Driven at 3000 rpm by a ground steel shaft stub of 8.025 mm diameter and 10.5 mm length, this pinion turns three planets of 36 teeth, module 0.6, 20° pressure angle, whose centres lie at 18 mm radius. From the stub's shoulder the planets' teeth run from 0.4 to 10.4 mm, and at 11 mm the planets' carrier turns, at 600 rpm and the same way as the pinion. Torque peaks at 3.8 N m; a seal with a 20 mm lip is fitted afterwards over the pinion. Tooth flanks cannot be ground in this shop, and 800 are made a year in all.

Centre distance and planets leave one tooth count: 2 x 18 / 0.6 - 36 = 24. The tips are then 15.6 mm across, and the 20 mm seal passes over them.

Each planet takes 3.8 / 0.0072 / 3 = 176 N, which bends the tooth root with about 86 MPa. Each flank meets a planet 2.4 times a turn, so wear matters more than strength. The pinion is 16MnCr5, hobbed and case-hardened. The bore is ground last, in a chuck that grips on the pitch line, so that it runs true to flanks that stay as hardened.

A keyway would cut into the 2.45 mm of steel between bore and tooth root. A plain 8 mm bore pressed on the stub gives 0.025 mm of interference and holds over 20 N m by friction, several times the peak. The width of 10.5 mm matches the stub and stops 0.5 mm short of the carrier. Each tooth is thinned by 0.02 mm for running play.

CAD program (CadQuery, mm):

```python
"""First sun."""

import math
import cadquery as cq

PRESSURE_ANGLE = 20
THINNING = 0.02
MODULE_1 = 0.6
SUN_1 = 24
SUN_1_BORE = 8
SUN_1_W = 10.5


def polar(r, angle):
    return r * math.cos(math.radians(angle)), r * math.sin(math.radians(angle))


def ring(bore, outside, width, edge=0.3):
    blank = cq.Workplane("XY").circle(outside / 2).circle(bore / 2).extrude(width)
    return blank.faces("<Z or >Z").edges().chamfer(edge)


def flank(module, teeth, thickness, low, high, steps):
    """(radius, half angle) along an involute flank, for a tooth of that thickness on the pitch circle."""
    pitch_r, alpha = module * teeth / 2, math.radians(PRESSURE_ANGLE)
    base_r, involute = pitch_r * math.cos(alpha), lambda a: math.tan(a) - a
    radii = [low + (high - low) * k / steps for k in range(steps + 1)]
    return [(r, math.degrees(thickness / (2 * pitch_r) + involute(alpha) - involute(math.acos(min(1, base_r / r))))) for r in radii]


def tip_d(module, teeth):
    return module * (teeth + 2)


def tooth_gaps(module, teeth, width):
    """The gaps that the hob cuts; a tooth stands on +x."""
    root, half = module * (teeth / 2 - 1.25), 180 / teeth
    side = flank(module, teeth, math.pi * module / 2 - THINNING, root + 0.55 * module, module * (teeth / 2 + 1.1), 4)
    lower, upper = [polar(r, a - half) for r, a in side], [polar(r, half - a) for r, a in side]
    gap = (
        cq.Workplane("XY")
        .moveTo(*lower[0])
        .spline(lower[1:], includeCurrent=True)
        .lineTo(*upper[-1])
        .spline(upper[-2::-1], includeCurrent=True)
        .threePointArc((root, 0), lower[0])
        .close()
        .extrude(width)
        .val()
    )
    return (
        cq.Workplane("XY")
        .polarArray(0, half, 360, teeth)
        .eachpoint(lambda loc: gap.moved(loc))
    )


module = MODULE_1
teeth = SUN_1
width = SUN_1_W

gear = ring(SUN_1_BORE, tip_d(module, teeth), width, 0.4).cut(tooth_gaps(module, teeth, width))

result = gear
```
